Design the piece that holds a battery pack down on a sliding equipment tray in an outdoor vehicle. The pack weighs 1.05 kg and is 56 mm wide, 140 mm long and 66 mm high. It sits on a foam pad, 3 mm thick when free, which should be squeezed to 2.2 mm.

Take the tray's top face and the pack's centreline as datum. The tray has two 4.5 mm holes, 37 mm either side, at the middle of the pack's length. Guide lips leave 43 mm each side, ribs above them 33.5 mm, and the ceiling is 75 mm up.

The vehicle gets carried on end and dropped onto its tracks, so allow for ten times the pack's weight, 103 N, upward or sideways. The pad is adhesive on both faces and holds the pack lengthwise. The pack must come out for replacement. We build 1,000 a year.

A hat-shaped strap over the pack does the job with two screws, and comes off when the pack is changed. Aluminium strip, 40 mm wide and 1.5 mm thick, is bent to shape and drilled; no tooling is needed at this volume.

The inside height is 66 + 2.2 = 68.2 mm, so tightening the screws squeezes the pad by the right amount and the pack can't rattle. Inside, the strap is 58 mm wide, 1 mm clear of the pack on each side. Its top is at 69.7 mm, under the 75 mm ceiling, and its feet end at 42 mm, inside the guide lips.

At 103 N upward the top bends with about 103 × 58 / 8 = 750 N mm. On a section modulus of 40 × 1.5² / 6 = 15 mm³ that is 50 MPa, well below the alloy's yield. The bends have an inside radius of 1.5 mm, equal to the thickness.

The model, in CadQuery:

```python
"""Battery strap."""

import cadquery as cq

CLEAR = {3: 3.4, 4: 4.5, 5: 5.5, 8: 9, 10: 10.5}
PACK_W = 56
PACK_H = 66
PAD_GAP = 2.2
STRAP_W, STRAP_T, STRAP_X, STRAP_SCREW_X = 40, 1.5, 42, 37

STRAP_IN, STRAP_H = PACK_W / 2 + 1, PACK_H + PAD_GAP

t, x, h = STRAP_T, STRAP_IN, STRAP_H
half = (
    cq.Workplane("XZ")
    .moveTo(0, h)
    .lineTo(x - t, h)
    .radiusArc((x, h - t), t)
    .lineTo(x, 2 * t)
    .radiusArc((x + 2 * t, 0), -2 * t)
    .lineTo(STRAP_X, 0)
    .lineTo(STRAP_X, t)
    .lineTo(x + 2 * t, t)
    .radiusArc((x + t, 2 * t), t)
    .lineTo(x + t, h - t)
    .radiusArc((x - t, h + t), -2 * t)
    .lineTo(0, h + t)
    .close()
    .extrude(STRAP_W / 2, both=True)
)
screw_hole = cq.Workplane("XY").center(STRAP_SCREW_X, 0).circle(CLEAR[4] / 2).extrude(t)
strap = half.cut(screw_hole).mirror("YZ", union=True)

result = strap
```
